Please design the holder for a 7.5 kg battery pack that lies on a flat plate in a hospital robot. The pack is 240 mm long, 170 wide and 120 high. Taking the middle of its footprint as datum, M5 threads wait in the plate 135 mm either way along the length. A plug is sunk in one top end edge, starting 26 mm to the side of the centreline, and must stay reachable. Two foam pads, 5 mm thick, lie on top 95 mm either side of the middle and should be squeezed to 3.5 mm. Braking and a 10 degree tilt together push the pack with 26 N in any level direction. A second pack lies alongside, 194 mm from centre to centre. Yearly need: 800.

Two screw points in line with the pack suggest a strap over its length, with short arms to hold the sides. That makes a flat cross, laser cut from 2 mm aluminium and bent: first the feet, then the legs and the side lips. No welding and no tool is needed.

The strips are 50 mm wide, so their edge stops 1 mm short of the plug. The legs and lips stand 1 mm off the pack, enough to slide the cage on. The lips reach 30 mm down from the roof's middle line. Across them the cage is 176 mm wide, which leaves 18 mm to its neighbour. The roof's underside is 123.5 mm above the plate, and so squeezes the pads to 3.5 mm.

If one leg alone took 26 N at its full height, it would bend with 3.2 Nm, or 97 MPa. That is below the yield of 5052-H32, and in fact two legs share it.

The model, in build123d:

```python
"""Battery cage."""

from build123d import *

CLEAR = {3: 3.4, 4: 4.5, 5: 5.5, 6: 6.6, 8: 9, 12: 12.5}
BATTERY, CAGE_T, CAGE_PITCH, PAD_GAP = (240, 170, 120), 2, 270, 3.5
CAGE_PLAY = 1


def outline(corners, inset=0):
    """A face through corners (x, y) or (x, y, radius)."""
    with BuildSketch() as sketch:
        Polygon(*[c[:2] for c in corners], align=None)
        for x, y, *radius in corners:
            if radius:
                fillet(sketch.vertices().sort_by_distance((x, y, 0))[0], radius[0])
        if inset:
            offset(amount=-inset)
    face = sketch.face()
    return face if face.normal_at().Z > 0 else -face


def strip(points, thickness, radius):
    """The section of a bent sheet, from the corners of its middle line."""
    corners = [Vector(p) for p in points]
    ways = [(b - a).normalized() for a, b in zip(corners, corners[1:])]
    sides = []
    for side in (1, -1):
        row = []
        for corner, before, after in zip(corners, [ways[0], *ways], [*ways, ways[-1]]):
            mitre = Vector(-before.Y - after.Y, before.X + after.X) / (1 + before.dot(after))
            turn = before.cross(after).Z * side
            at = corner + mitre * (side * thickness / 2)
            row.append((at.X, at.Y, radius + thickness * (turn < 0)) if abs(turn) > 1e-6 else (at.X, at.Y))
        sides.append(row)
    return outline(sides[0] + sides[1][::-1])


length, width, top = BATTERY[0] / 2 + CAGE_PLAY + CAGE_T / 2, BATTERY[1] / 2 + CAGE_PLAY + CAGE_T / 2, BATTERY[2] + PAD_GAP + CAGE_T / 2
foot = CAGE_PITCH / 2 + 9
with BuildPart() as cage:
    extrude(Plane.XZ * strip([(-foot, CAGE_T / 2), (-length, CAGE_T / 2), (-length, top), (length, top), (length, CAGE_T / 2), (foot, CAGE_T / 2)], CAGE_T, CAGE_T), amount=25, both=True)
    extrude(Plane.YZ * strip([(-width, top - 30), (-width, top), (width, top), (width, top - 30)], CAGE_T, CAGE_T), amount=25, both=True)
    with GridLocations(CAGE_PITCH, 0, 2, 1):
        Hole(CLEAR[5] / 2, CAGE_T)

result = cage.part
```
